If a saw chain breaks, its end whips round the drive sprocket at about 34 m/s. A flat round guard plate already covers the sprocket's face. Design the wall that stands on it and closes the back; two saws per machine, 20 walls a year.

Datum: sprocket axis and the guard plate's inner face. The chain's cutters sweep a radius of 47 mm. The guard plate has a radius of 55 mm, and the wall is welded on it, within its edge where it is round. A fixed flange lies 23.6 mm above the plate and turns relative to it, so nothing may touch it. The bar leaves toward 0°. The chain runs on to it and off it at roughly ±95° and needs a clear way there. Sawdust must be able to leave on the bar's side.

The wall has to fit between the cutters at 47 mm and the plate's edge at 55 mm. A 5 mm thick strip, bent to a mean radius of 52 mm, runs from 49.5 to 54.5 mm. That leaves 2.5 mm to the cutters and keeps the arc on the plate.

It is 22 mm high. The flange above stands at 23.6 mm, so 1.6 mm remains for turning, and a chain can hardly climb through such a gap.

The arc covers 150° round the back, from 105° to 255°. At each end the strip runs on straight for 7 mm, so a loose chain meets a smooth lead and not a cut edge. The plate's round edge limits these ends: at 12 mm their outer corners would lie 55.8 mm from the axis, 0.8 mm past it, and at 7 mm they lie at 54.9 mm. The side toward the bar stays open for the chain and the dust.

S235 flat bar bends to this radius cold and gives way without cracking when it is hit, which is what a catcher should do. It is bent in one piece, welded to the plate and painted with it.

The model, in build123d:

```python
"""Guard rim."""

import functools
import math
from build123d import *

def polar(r, angle, centre=(0, 0)):
    return centre[0] + r * math.cos(math.radians(angle)), centre[1] + r * math.sin(math.radians(angle))


UP = (0, 0, 1)
S235 = "mild steel S235"
RAW = "#777578 paint"
RIM_R = 52
RIM_SIZE = (5, 22)
RIM_ARC = 150
RIM_TAIL = 7  # keeps the ends' outer corners within the guard plate's round edge
PIECES = {}


def listed(title, entry):
    def register(make):
        make = functools.cache(make)
        make.title, PIECES[title] = title, entry
        return make
    return register


def made(title, material, finish, **more):
    return listed(title, {"folder": title.lower().replace(" ", "_").replace("-", "_"), "material": material, "finish": finish, **more})


def rounded_path(points, radii, closed):
    """Lines through the points, with an arc of its radius at each corner."""
    edges, corners = [], []
    for i, (p, r) in enumerate(zip(points, radii)):
        a, b = points[i - 1] - p, points[(i + 1) % len(points)] - p
        half = math.radians(a.get_angle(b)) / 2
        if not r or half > 1.5707 or not closed and i in (0, len(points) - 1):
            corners.append((p, None, p))
        else:
            a, b = a.normalized(), b.normalized()
            corners.append((p + a * (r / math.tan(half)), p + (a + b).normalized() * (r / math.sin(half) - r), p + b * (r / math.tan(half))))
    for i, (start, middle, end) in enumerate(corners):
        if middle is not None:
            edges.append(Edge.make_three_point_arc(start, middle, end))
        if (closed or i < len(corners) - 1) and ((after := corners[(i + 1) % len(corners)][0]) - end).length > 1e-6:
            edges.append(Edge.make_line(end, after))
    return edges


def upward(face):
    return face if face.normal_at().Z > 0 else -face


def outline(points, r=0):
    """A polygon with corner radius r; a point's third number is a radius of its own."""
    return upward(Face(Wire(rounded_path([Vector(p[0], p[1]) for p in points], [p[2] if len(p) > 2 else r for p in points], True))))


def oblong(x0, y0, x1, y1, r=0):
    return outline([(x0, y0), (x1, y0), (x1, y1), (x0, y1)], r)


RIM_ENDS = [polar(RIM_TAIL, 180 + k * (RIM_ARC / 2 + 90), polar(RIM_R, 180 + k * RIM_ARC / 2)) for k in (-1, 1)]


@made("Guard rim", S235, RAW)
def make_guard_rim():
    """Stands round the sprocket, and catches a chain that breaks. Drawn about its middle height: its foot, on the guard plate's inner face, lies at z = -11."""
    path = Wire([Edge.make_line(RIM_ENDS[0], polar(RIM_R, 180 - RIM_ARC / 2)), Edge.make_three_point_arc(*(polar(RIM_R, 180 + k * RIM_ARC / 2) for k in (-1, 0, 1))), Edge.make_line(polar(RIM_R, 180 + RIM_ARC / 2), RIM_ENDS[1])])
    with BuildPart() as piece:
        sweep(Plane(path @ 0, x_dir=UP, z_dir=path % 0) * oblong(-RIM_SIZE[1] / 2, -RIM_SIZE[0] / 2, RIM_SIZE[1] / 2, RIM_SIZE[0] / 2), path)
    return piece.part


result = make_guard_rim()
```
